Along each side of a wafer pre-aligner's floor runs a bar that holds the foot of the front panel and the lower edge of the side cover. Both sides use the same part. In mm, y runs from the panel's back and z from the base plate's top; all screws lie in or cross a plane 3 inside the cover.

- Panel: one M3 thread, 5 deep, at z 15. The panel must come off forward with the base still bolted to the tool, its screws reached from the open side. Customers' plugs push and pull on it.
- Base: M3 threads at y 36, 146, 256.
- Side cover: M3 from outside at z 5, y 18.5, 103.5, 188.5, 273.5.
- Cable combs, right side only: M3 from inside at z 5, y 70, 136, 202.
- Room: the Y motor's bracket stands 7.5 from the cover; the far wall is at y 294.
- The bar carries earth. 600 a year.

The panel has to be released from inside, above the floor, so the bar turns up at its front end. This upstand is 6 mm thick and 20 mm high, in one piece with the bar, and an M3 screw passes through it into the panel's back. With both side covers off, the screws are within reach and the base stays where it is.

The rest is a plain bar, 6 mm wide and 10 mm high. Its width leaves 1.5 mm to the motor's bracket and 1.3 mm of metal beside the 3.4 mm holes for the base's screws.

The cross holes are threaded right through, so covers screw in from outside and combs from inside, and one part serves left and right. It is 282 mm long, which carries it 8.5 mm past the last cover screw.

I mill it from 6061-T6. Screw seats and taps stay bare under the anodising to pass the earth on.

The model, in OpenSCAD:

```openscad
// Sill bar. y = 0 is the panel's front face, so every y here is 8 more than in the brief,
// which counts from the panel's back. z = 0 is the base plate's top.

$fn = 96;

DEPTH = 350;
FLANGE = 21;
CASE_D = DEPTH - 2 * FLANGE;
PANEL_T = 8;
SILL_W = 6;
SILL_H = 10;
SILL_END = 290;
// the sill bar's end, which holds the panel's foot
UPSTAND_T = 6;
UPSTAND_H = 20;
UPSTAND_SCREW_H = 15;
UPSTAND_FILLET = 2.1;
SCREW_D = 3;
CLEARANCE_D = 3.4;
eps = 0.01;

function row(count, pitch, middle = 0) =
    [for (k = [0 : count - 1]) middle + (k - (count - 1) / 2) * pitch];

COVER_SCREW_YS = row(4, 85, CASE_D / 2);
SILL_SCREW_YS = row(3, 110, CASE_D / 2);
SILL_COMB_YS = row(3, 66, 144);

back = PANEL_T + UPSTAND_T;

module profile() {
    // Rounds only the inner corner, at the foot of the upstand
    offset(r = -UPSTAND_FILLET) offset(delta = UPSTAND_FILLET)
        polygon([
            [PANEL_T, 0], [SILL_END, 0], [SILL_END, SILL_H],
            [back, SILL_H], [back, UPSTAND_H], [PANEL_T, UPSTAND_H]
        ]);
}

// A hole along +z that overshoots both ends
module drilled(d, deep) {
    translate([0, 0, -eps])
        cylinder(d = d, h = deep + 2 * eps);
}

module bar() {
    difference() {
        rotate([90, 0, 90])
            linear_extrude(SILL_W, center = true)
                profile();

        translate([0, PANEL_T, UPSTAND_SCREW_H])
            rotate([-90, 0, 0])
                drilled(CLEARANCE_D, UPSTAND_T);

        for (y = SILL_SCREW_YS)
            translate([0, y, 0])
                drilled(CLEARANCE_D, SILL_H);

        for (y = concat(COVER_SCREW_YS, SILL_COMB_YS))
            translate([-SILL_W / 2, y, SILL_H / 2])
                rotate([0, 90, 0])
                    drilled(SCREW_D, SILL_W);
    }
}

bar();
```
